Holes of 6 mm are pierced in 1.2 mm mild steel strip of 350 MPa shear strength by a punch standing in a 22 mm thick soft plate, with a hardened plate behind it. The soft plate has a 10 mm hole for the punch, with a 14 mm recess, 5 mm deep, in its back, and a 0.5 mm chamfer where the hole meets the recess. Measured from the back of the soft plate, the strip's near face lies at 72 mm when the press is shut, and the punch should go about 1 mm beyond the strip into the die. A sprung plate guides the point in a 6.1 mm hole; its back comes as close as 41 mm, where an 11 mm bore, 13 mm deep, gives room for a thicker body. The strip grips the punch on the way out with about a tenth of the cutting force, and the edge should last 40,000 strokes. The toolroom needs 36 a year.

Cutting takes π × 6 × 1.2 × 350 = 7.9 kN, or 280 MPa in the point. D2, turned, hardened to 60 HRC and ground, carries that and holds an edge.

The length is 72 + 1.2 + 1 = 74.2 mm. Only the last 20.8 mm is 6 mm thick; the shank is 10 mm. Taken as 22.2 mm long, fixed at the neck and free at the tip, the point has an Euler load of about 67 kN, so buckling does not decide. The neck and its blend end at 53.4 mm, so they stay inside the guide plate's bore, which reaches 54 mm at closest approach. A 10 mm radius blends neck into point.

The shank is 10.02 mm where it presses into the plate and 9.97 mm beyond. A head 13 mm wide and 5 mm thick fills the depth of the recess, is trapped there by the hard plate and takes the 0.8 kN pull. It also spreads the cutting force to 60 MPa on the hard plate. A 0.5 mm radius under the head avoids a sharp corner.

The model, in FreeCAD:

```python
"""Small punch."""

import math

import FreeCAD as App
import Part
from FreeCAD import Vector

SHOE_T = 50
RISER_T, BACKING_T, HOLDER_T, GAP, STRIPPER_T = 20, 20, 22, 32, 28
BACKING_Z = SHOE_T + RISER_T
HOLDER_Z = BACKING_Z + BACKING_T
STRIPPER_Z = HOLDER_Z + HOLDER_T + GAP
FACE_Z = STRIPPER_Z + STRIPPER_T
TRAVEL = 10
SHUT_Z = FACE_Z - TRAVEL
STRIP_T = 1.2
DIE_ENTRY = 1
SHANK_PRESS = 0.02
PLAY = 0.03
HEAD_H = 5
HEAD_ROUND = 0.5
SHANK_D, SHANK_L, PUNCH_HEAD_D, NECK_L, NECK_ROUND = 10, 52, 13, 7, 10
SMALL_D = 6
PUNCH_L = SHUT_Z + STRIP_T + DIE_ENTRY - HOLDER_Z


def shank_profile(point_d):
    seat = SHANK_D + SHANK_PRESS
    return [(PUNCH_HEAD_D, 0), (PUNCH_HEAD_D, HEAD_H), (seat, HEAD_H), (seat, HOLDER_T), (SHANK_D - PLAY, HOLDER_T + 1),
            (SHANK_D - PLAY, SHANK_L - NECK_L), (point_d, SHANK_L)]


def shank_blends(point_d):
    return [((SHANK_D + SHANK_PRESS, HEAD_H), HEAD_ROUND), ((point_d, SHANK_L), NECK_ROUND)]


def punch_profile(d):
    return [*shank_profile(d), (d, PUNCH_L)]


def turned(profile, blends=()):
    """A solid of revolution about z, from (diameter, z) corners; blends are (corner, radius)."""
    radii = dict(blends)
    corners = [Vector(d / 2, 0, z) for d, z in profile]
    edges = []
    start = corners[0]
    for i in range(1, len(corners)):
        corner = corners[i]
        radius = radii.get(profile[i])
        if radius is None:
            edges.append(Part.LineSegment(start, corner).toShape())
            start = corner
            continue
        # arc tangent to both sides of the corner
        back = (corners[i - 1] - corner).normalize()
        ahead = (corners[i + 1] - corner).normalize()
        half_angle = back.getAngle(ahead) / 2
        reach = radius / math.tan(half_angle)
        arc_start = corner + back * reach
        arc_mid = corner + (back + ahead).normalize() * (radius / math.sin(half_angle) - radius)
        arc_end = corner + ahead * reach
        edges.append(Part.LineSegment(start, arc_start).toShape())
        edges.append(Part.Arc(arc_start, arc_mid, arc_end).toShape())
        start = arc_end
    edges.append(Part.LineSegment(start, corners[0]).toShape())
    half = Part.Face(Part.Wire(edges))
    return half.revolve(Vector(0, 0, 0), Vector(0, 0, 1), 360)


d = SMALL_D
profile = punch_profile(d)
blends = shank_blends(d)

result = turned([(0, profile[0][1]), *profile, (0, profile[-1][1])], blends)
Part.show(result)
```
